A grinding attachment of up to 18 kg lies in its wooden case with its axis sloping 10.5° down toward the shank, and this post holds up its nose. It stands on two level blocks, one reaching from 31.5 mm in front of the axis to 1.5 mm behind it, the other starting 24 mm behind it, and it carries a rubber pad, 21 mm along the axis, 60 across and 4 thick, on which a 70 mm round ring rests; the pad's underside is 26 mm above the blocks at its centre. A larger ring, 112 mm across, begins 29 mm further along the axis. Most of the weight rests on other supports nearer the shank, so at most half, 18 x 9.81 / 2 = 88 N, comes here; 100 are needed yearly.

Only height and slope matter here, so this is a plain beech post with its top sawn at 10.5°. It is 26 mm high in the middle, 28 mm at the nose side and 24 mm at the other. The pad then lies flat along the ring instead of taking the load on one edge.

The ring touches the pad on a line straight below the axis, only 1.5 mm from the edge of the front block. A narrow post there could tip into the 22.5 mm gap. At 62 mm wide it bridges the gap and stands on both blocks.

Its 22 mm length just holds the 21 mm pad and stays clear of the larger ring. The top is flat across, because this post only has to lift the nose. 88 N is little for beech, and a saw cut is all the shaping that 100 a year need. It is varnished against oil.

The part in OpenSCAD (millimetres):

```openscad
// Nose rest.

$fn = 96;

CLAMP_D = 70;
CLAMP_Z = 81;       // from the nose, along the head's axis
PANEL_T = 9;
PANEL_Z = 6;
FLOOR = PANEL_Z + PANEL_T;
PAD_T = 4;
TRAY_H = 34;
NOSE_BLOCK_H = 22;
NOSE_REST = [22, 62];
TILT = 10.5;
NOSE_Z = 150;
SINK = 0.1;

TRAY_TOP = FLOOR + TRAY_H;
NOSE_FOOT = TRAY_TOP + NOSE_BLOCK_H;

// Height of the face of the block whose pad bears the head's round d at z, straight below.
function under_pad(d, z) =
    NOSE_Z - z * sin(TILT) - (d / 2 - SINK + PAD_T) * cos(TILT);

// A post that stands at height foot and ends in the slanted face.
module make_rest(section, face, foot) {
    x = section[0] / 2;
    h = face - foot;
    rise = x * tan(TILT);

    rotate([90, 0, 0])
        linear_extrude(height = section[1], center = true)
            polygon([[-x, 0], [x, 0], [x, h - rise], [-x, h + rise]]);
}

make_rest(NOSE_REST, under_pad(CLAMP_D, CLAMP_Z), NOSE_FOOT);
```
